A battery pack lies on soft pads on the floor of a small robot, inside a low fence that stops it sliding. This part keeps it from lifting when the robot hits something or is carried upside down. Origin: the middle of the pack's underside, z up, mm.
- Pack: 80 in x, 140 in y, 75 high, 1.4 kg.
- Two M3 threads at x ±52, y 0, on faces at z 6.
- The fence has gaps 26 wide at y 0 for this part to pass.
- An electronics tray hangs at z 84.5.
- Two foam pads, 34 x 24 x 3, go between this part and the pack's top, at x ±19. They hold best when squeezed to 2.
- Worst load: 60 N upwards, about four times the pack's weight.
- The pack is changed in farm workshops. Air: damp, with ammonia.
- 60 a year.

A strip bent like a hat does the job: two feet, two legs and a bridge. It is cut by laser from 1.52 mm aluminium 5052, a grade that takes tight bends, then anodised.

At 24 wide it passes the fence's gaps with 1 mm each side and matches the pads. The legs stand 82 apart, 1 mm clear of the pack on either side. The bridge's inner face is 71 above the feet, at z 77, so the pads are squeezed from 3 to 2 as the screws go home. The top ends at z 78.5, 6 mm below the tray.

With 60 N upwards, each pad pushes 30 N at 22 mm from its leg: 660 N mm over 9.2 mm³ gives 71 MPa, well below yield for this sheet.

Holes of 3.8 for the M3 screws take up bending errors, and once the tray above is out, two screws free the pack.

The part in build123d (millimetres):

```python
"""Battery strap. Its feet stand on z = 0, which lies 6 above the pack's underside."""

from build123d import *

BELLY = 37
FLOOR = 2.5
BOSS_H = 8
BATTERY = (80, 140, 75)
PAD_SQUEEZED = 2
BATTERY_Z = BELLY + FLOOR + PAD_SQUEEZED
STRAP_T, STRAP_W, STRAP_INSIDE, STRAP_SCREW_X, STRAP_END, STRAP_HOLE = 1.52, 24, 82, 52, 58, 3.8
STRAP_FOOT_Z, STRAP_TOP_Z = BELLY + FLOOR + BOSS_H, BATTERY_Z + BATTERY[2] + PAD_SQUEEZED
SHEET_CORNER = 3


def bent_section(points, thickness):
    """A strip's section: it lies to the left of the points, and each corner is bent at a radius of one thickness."""
    ways = [(Vector(b) - Vector(a)).normalized() for a, b in zip(points, points[1:])]
    lefts = [Vector(-w.Y, w.X) * thickness for w in ways]
    other = [Vector(p) + shift for p, shift in zip(points, [lefts[0], *(a + b for a, b in zip(lefts, lefts[1:])), lefts[-1]])]
    with BuildSketch() as section:
        Polygon(*points, *[(p.X, p.Y) for p in other[::-1]], align=None)
        for a, b, near, far in zip(ways, ways[1:], points[1:], other[1:]):
            for corner, radius in zip((Vector(near), far), (2, 1) if a.cross(b).Z > 0 else (1, 2)):
                fillet(section.vertices().sort_by_distance(corner)[0], radius * thickness)
    return section.sketch


leg, top = STRAP_INSIDE / 2, STRAP_TOP_Z - STRAP_FOOT_Z
with BuildPart() as strap:
    with BuildSketch(Plane.XZ):
        add(bent_section([(-STRAP_END, 0), (-leg, 0), (-leg, top), (leg, top), (leg, 0), (STRAP_END, 0)], STRAP_T))
    extrude(amount=STRAP_W / 2, both=True)
    fillet([e for e in strap.edges().filter_by(Axis.Z) if abs(e.center().X) > STRAP_END - 1], SHEET_CORNER)
    with Locations(*[(x, 0, STRAP_T) for x in (-STRAP_SCREW_X, STRAP_SCREW_X)]):
        Hole(STRAP_HOLE / 2)

result = strap.part
```
